This link joins the elbow of a collaborative robot arm to its wrist, and 1,000 are needed a year. Measured along its axis from the elbow's joint face, the wrist's joint face lies at 218 mm; both neighbours are 82 mm across there and the outline should run on from them. Each neighbour has a socket with a 70 mm H7 bore, narrowing to 68 mm for its last 4 mm. The socket floors are at −15 and 233 mm, and the lips end 0.7 mm short of the joint faces. M4 screws enter radially at −5 and 223 mm, sixteen at the elbow and twelve at the wrist, evenly spaced. A 3 mm pin stands 3 mm out of each floor at 30.5 mm radius, midway between two screws, on opposite sides of the axis. At worst, the elbow's drive or brake bends the elbow end with about 204 N·m. Wires whose plugs pass an 18 mm bore run through the middle, and the joints must keep out dust and splashes.

The link must be light, stiff and hollow, with two accurate ends. I cast it in A356 in a gravity die and turn the spigots afterwards. The inside is 46 mm at the mouths, opens to 68 mm and narrows again to 47 mm at the waist, so it needs a sand core.

The outside tapers from 82 to 55 mm, with a 4 mm wall at the waist. Even if the full 204 N·m acted there, the stress would be 204,000 / 7,620 = 27 MPa.

At the ends the wall is 12 mm thick, because the radial M4 threads are 7 mm deep and their core holes 9. They stay blind, with nearly 3 mm left to the bore, so water can't follow a screw inside. Each spigot bottoms in its socket. Its tip is 2 mm thinner and carries an O-ring groove, so the ring passes the screw holes without touching them. A 3.1 mm hole takes each pin, which sets the angle only.

CAD program (build123d, mm):

```python
"""Forearm."""

import math
from build123d import *

FOREARM = 357
LEAD = 0.5  # lead-in chamfer
SEAM_PLAY = 0.02
RUN = 0.05  # running play, a side
PITCH = {2: 0.4, 3: 0.5, 4: 0.7, 5: 0.8, 6: 1, 8: 1.25}
GROOVE_WIDTH = 2
GROOVE_DEPTH = 1.15
GROOVE_LAND = 1.5
GLAND_STEP, GLAND_LENGTH, GLAND_LEAD = 1, 4, 2.8  # the O-ring rides on a thinner end, clears the screw holes and enters its bore on a 20 degree cone
BAND_THICK = 1.2
SPIGOT_PAST = 6
HEAD_POCKET_FLOOR = 0.1
PIN_OUT = 3
PIN_HOLE = 3.1
SPLINE_Z = -3
STATOR_GROOVE = 0.6
SEAL_WIDTH = 4
BEARING_WIDTH = 7
SHIELD_THICK = 9
SNAP_ROOM = 2.5
TRACK_STEP = 0.2  # on diameter: the front bearing passes the motor seal's track without touching it
ENCODER_ROOM = 11.5
DECK_THICK = 6
DECK_BOSS = 4
BOARD_THICK = 1.6
TUBE_BEARING_WIDTH = 4
BUSH_SEAT = 2
RING_BACK = 1
MAGNET_THICK = 0.6
AIR_GAP = 0.5
RING_TRAVEL = 0.8
HEAD_HIGH = 3.5
MOTOR_HEAD_HIGH = 8.8


def joint_sizes(**sizes):
    """A joint's table of sizes, with the heights of its stack. z runs from the housing's mouth to the cap, x toward the port."""
    j = type("Joint", (), sizes)
    j.reach, j.spigot, j.lip_r = j.shoulder + j.band, j.band + SPIGOT_PAST, j.r - BAND_THICK
    j.gland_d, j.screw_z, j.head_r = j.spigot_d - 2 * GLAND_STEP, j.head_seat / 2 + HEAD_POCKET_FLOOR - j.band, j.lip_r - j.head_deep
    j.pin_r = j.gland_d / 2 - 3.5
    j.spline_top = SPLINE_Z + j.spline_thick
    j.carrier_z = j.brim_z + j.brim_thick
    j.ledge_z = j.carrier_z + j.carrier_flange
    j.ledge_top = j.ledge_z + j.ledge_thick
    j.seal_z = j.front_z - SNAP_ROOM - LEAD - SEAL_WIDTH
    j.front_top = j.front_z + BEARING_WIDTH
    j.stack_z = j.front_top + SNAP_ROOM + 1 + j.end_turn
    j.shield_z = j.stack_z + j.stack + j.end_turn + 1
    j.brake_z = j.shield_z + SHIELD_THICK
    j.brake_top = j.brake_z + j.brake_thick
    j.deck_z = j.brake_top + ENCODER_ROOM
    j.deck_top = j.deck_z + DECK_THICK
    j.ring_top, j.motor_ring_top = j.deck_z - HEAD_HIGH - AIR_GAP, j.deck_z - MOTOR_HEAD_HIGH - AIR_GAP
    j.ring_z = j.ring_top - MAGNET_THICK - RING_BACK
    j.shaft_top = j.ring_z - RING_TRAVEL
    j.board_z = j.deck_top + DECK_BOSS
    j.board_top = j.board_z + BOARD_THICK
    j.boss_z = j.board_top + j.cap_pillar
    j.tube_z, j.tube_top, j.tube_seat_d, j.tube_foot_d = BUSH_SEAT + 1 - j.spigot, j.deck_z + TUBE_BEARING_WIDTH, j.tube_bore + 2, j.tube_d - 0.5
    j.shield_d, j.flats, j.neck_d, j.ring_bore = j.stator_d + 1, j.nose_d + 1, j.tube_bore + 4, j.tube_d - 0.2
    j.track_d = j.journal_d - TRACK_STEP
    j.barrel_d = j.carrier_d - 0.4  # clear of the housing: the reducer alone centres the stator carrier
    j.point_deep = (j.barrel_d - j.stator_d) / 2 + STATOR_GROOVE
    j.deck_r, j.room_r = j.carrier_d / 2 + 2, j.brake_d / 2 - 2
    return j


SMALL = joint_sizes(
    name="Small", r=41, port_z=52, shoulder=55, band=9, top=119, rim=81.5, blend=(49, 46), cap_r=40, panel_r=28.5,
    wall=4, link_wall=4, link_bore=46, spigot_d=70, seat_d=54, seam_screws=12, seam_head="ISO7380", seam_d=4, seam_screw=8, head_seat=7.8, head_deep=2.8,  # seam
    gear_size=14, screw=3, gear_d=70, gear_pcd=64, gear_screws=8, race_d=53, spline_d=50, spline_pcd=44, spline_screws=8, spline_ring=37, cup_d=36, spline_thick=6,  # reducer
    race_z=7.5, brim_z=19, brim_thick=2.5, gear_ring=56, gear_screw=25, flange_screw=20, hub_d=62, hub_seal_d=72, hub_seal=3,
    carrier_d=57, carrier_flange=4, pilot=1, ledge_thick=7, front_z=17, bearing="6804", journal_d=20, inner_ring_d=23.8, bearing_d=32, seal_d=26,
    stator_d=50, stator_fit=0.08, press=0.03, rotor_d=32, rotor_bore=22, stack=14, end_turn=4, lead_r=21, lead_hole=5,  # motor
    shield_thread=6.2, shield_core=7,  # the end shield's radial holes stop short of its O-ring groove and take a bottoming tap
    drive_d=18, nose_d=16, nose_seal_d=22, shaft_bore=13.6, tube_d=13, tube_bore=10, tube_bearing="6701", tube_race_d=14, tube_bearing_d=18, motor_ring_d=43, output_ring_d=30,
    brake_d=56, brake_thick=11, disc_d=35, brake_screw=12, pillar_r=24.5, cap_pillar=18, board_r=34, board_flat=28, window=14, pad_at=12.5, pad=(6, 26),
    tube_socket=(-15, -8), port_socket=(-1, -15), motor_socket=(23.2, 0), thin_socket=(-15.5, 3.5), socket_r=25)  # on the board


class ROOT(SMALL):
    """The seam at the forearm's root is a small one that carries the elbow's torque"""
    seam_screws = 16


ELBOW_SHOULDER = 66
ELBOW_REACH = ELBOW_SHOULDER + SMALL.band
FORE_LENGTH = FOREARM - ELBOW_REACH - SMALL.reach
FORE_ROWS = [(36, 38), (30, 78), (27.5, FORE_LENGTH / 2), (30, FORE_LENGTH - 78), (36, FORE_LENGTH - 38)]
LINK_TAPER = 22  # from the spigot's thick wall to the thin one
DOWN = (Align.CENTER, Align.CENTER, Align.MAX)


def polar(r, angle, z=0):
    return Vector(r * math.cos(math.radians(angle)), r * math.sin(math.radians(angle)), z)


def spaced(count):
    """Angles of a screw ring that straddles the axes."""
    return [360 / count * (k + 0.5) for k in range(count)]


def axial(r, z, angles, way=1):
    return [Plane(polar(r, a, z), polar(1, a), (0, 0, way)).location for a in angles]


def radial(r, z, angles):
    return [Plane(polar(r, a, z), (0, 0, 1), polar(1, a)).location for a in angles]


def chamfered(corners):
    """Corners (r, z), or (r, z, chamfer), as plain points."""
    points = []
    for k, (r, z, *size) in enumerate(corners):
        for other in (corners[k - 1], corners[(k + 1) % len(corners)]) if size else [None]:
            share = size[0] / math.dist((r, z), other[:2]) if size else 0
            points.append((r + (other[0] - r) * share, z + (other[1] - z) * share) if size else (r, z))
    return points


def half_section(corners, plane=Plane.XZ):
    with BuildSketch(plane) as sketch:
        with BuildLine():
            Polyline(*chamfered(corners), close=True)
        make_face()
    return sketch.sketch


def far_end(length):
    return Plane((0, 0, length), (1, 0, 0), (0, 0, -1))


def turn_about(plane, corners, mode=Mode.ADD):
    revolve(half_section(corners, Plane(plane.origin, plane.x_dir, -plane.y_dir)), Axis(plane.origin, plane.z_dir), mode=mode)


def drill(places, d, depth):
    with Locations(*places):
        Cylinder(d / 2, depth, align=DOWN, mode=Mode.SUBTRACT)


def tap_blind(places, d, depth, core=None):
    """The core hole goes three pitches deeper than the thread, unless its depth is given."""
    drill(places, d, depth)
    drill(places, d - PITCH[d], core or depth + 3 * PITCH[d])


def seam_screws(j, plane, r):
    return [plane.location * at for at in radial(r, j.screw_z, spaced(j.seam_screws))]


def seam_pin(j, plane, way=1):
    return [plane.location * at for at in axial(j.pin_r, -j.spigot, [90], way)]


def spigot_outside(j):
    """From the tip: the O-ring's end, then the seat of the lip."""
    end, z = j.gland_d / 2 - RUN, GLAND_LENGTH + GLAND_LEAD + LEAD - j.spigot
    return [(end - LEAD, -j.spigot), (end, LEAD - j.spigot), (end, z - GLAND_STEP), ((j.spigot_d - SEAM_PLAY) / 2, z)]


def seam_thread(j):
    return j.seam_screw + 1.5 * PITCH[j.seam_d] - (j.head_r - j.spigot_d / 2)


def seam_spigot(j, plane):
    """What the inner half of a seam carries: an O-ring groove, blind radial threads and a hole for the pin"""
    r, z = j.gland_d / 2, GROOVE_LAND - j.spigot
    turn_about(plane, [(r - GROOVE_DEPTH, z), (r + 1, z), (r + 1, z + GROOVE_WIDTH), (r - GROOVE_DEPTH, z + GROOVE_WIDTH)], Mode.SUBTRACT)
    tap_blind(seam_screws(j, plane, j.spigot_d / 2), j.seam_d, seam_thread(j))
    drill(seam_pin(j, plane, -1), PIN_HOLE, PIN_OUT + 1)


def link_skin(j, length, rows):
    end = [(0, -j.spigot), *spigot_outside(j), ((j.spigot_d - SEAM_PLAY) / 2, 0), (j.r, 0)]
    with BuildPart() as skin:
        with BuildSketch(Plane.XZ):
            with BuildLine():
                Spline((j.r, 0), *rows, (j.r, length))
                Polyline(*[(r, length - z) for r, z in end[::-1]], *end)
            make_face()
        revolve(axis=Axis.Z)
    return skin.part


def link_room(j, length, rows):
    bore, end = j.link_bore / 2, j.spigot + 1
    first = j.r - j.link_wall - (j.r - rows[0][0]) * LINK_TAPER / rows[0][1]
    with BuildPart() as room:
        with BuildSketch(Plane.XZ):
            with BuildLine():
                wall = Spline((first, LINK_TAPER), *[(r - j.link_wall, z) for r, z in rows], (first, length - LINK_TAPER))
                Polyline(wall @ 1, (bore, length), (bore, length + end), (0, length + end), (0, -end), (bore, -end), (bore, 0), wall @ 0)
            make_face()
        revolve(axis=Axis.Z)
    return room.part


foot = ROOT
j = SMALL
length = FORE_LENGTH
rows = FORE_ROWS

with BuildPart() as part:
    add(link_skin(j, length, rows))
    add(link_room(j, length, rows), mode=Mode.SUBTRACT)
    seam_spigot(foot, Plane.XY)
    seam_spigot(j, far_end(length))

result = part.part
```
